Four of these hold the upper deck of a quadcopter 35 mm above the plate that clamps its arms. An M3 screw comes up from below and enters the part by 6 mm; another comes down from the deck, also by 6 mm.

In a hard landing the arm pushes up on the foot and the lower screw holds it down, with about 820 N between them. At the rear, the flat side of a video unit passes 3.4 mm from the part's axis. At the front, a camera mount slides down over the part from the top and grips it near both ends, within about 6 mm of each.

It is used outdoors in dry weather. The yearly need is 1,200, and weight counts.

A plain round column suits a mount that slides on from the top, so there are no flats or steps. At 5 mm diameter it stays 0.9 mm clear of the video unit and leaves a 1 mm wall round an M3 thread.

The foot is the tightest place. Between the chamfers about 6.7 mm² bears on the plate, so 820 N gives some 120 MPa there, before the screw's own preload. 6061-T6 yields at about 275 MPa, which leaves about 1 kN for that preload, and it comes as 5 mm bright bar, so the outside needs no turning. The piece is faced to 35 mm, drilled, tapped and anodised.

Each end has 8 mm of thread for 6 mm of screw, so the screw clamps before it runs out of thread. The drill goes to 10.5 mm to give the tap room. The 0.3 mm chamfer outside guides the camera mount on, and a small one at each thread's mouth keeps burrs off the seating face.

The part in CadQuery (millimetres):

```python
"""Post."""

import math
import cadquery as cq

MOUTH = 0.15
POST_D, POST_H, POST_THREAD, POST_DRILL, POST_CHAMFER = 5, 35, 8, 10.5, 0.3
DRILL_POINT = math.tan(math.radians(31))


def turned(profile):
    """A solid about z from corners (r, z)."""
    return cq.Workplane("XZ").polyline(profile).close().revolve(360, (0, 0), (0, 1))


def tapped(d, pitch, thread, drill):
    """A blind tapped hole from z = 0 downward, with the drill's point."""
    core = (d - pitch) / 2
    return turned([(0, 0), (d / 2 + MOUTH, 0), (d / 2, -MOUTH), (d / 2, -thread), (core, -thread), (core, -drill), (0, -drill - core * DRILL_POINT)])


hole = tapped(3, 0.5, POST_THREAD, POST_DRILL)

result = (
    cq.Workplane("XY")
    .circle(POST_D / 2)
    .extrude(POST_H)
    .edges("%CIRCLE")
    .chamfer(POST_CHAMFER)
    .cut(hole.translate((0, 0, POST_H)))
    .cut(hole.mirror("XY"))
)
```
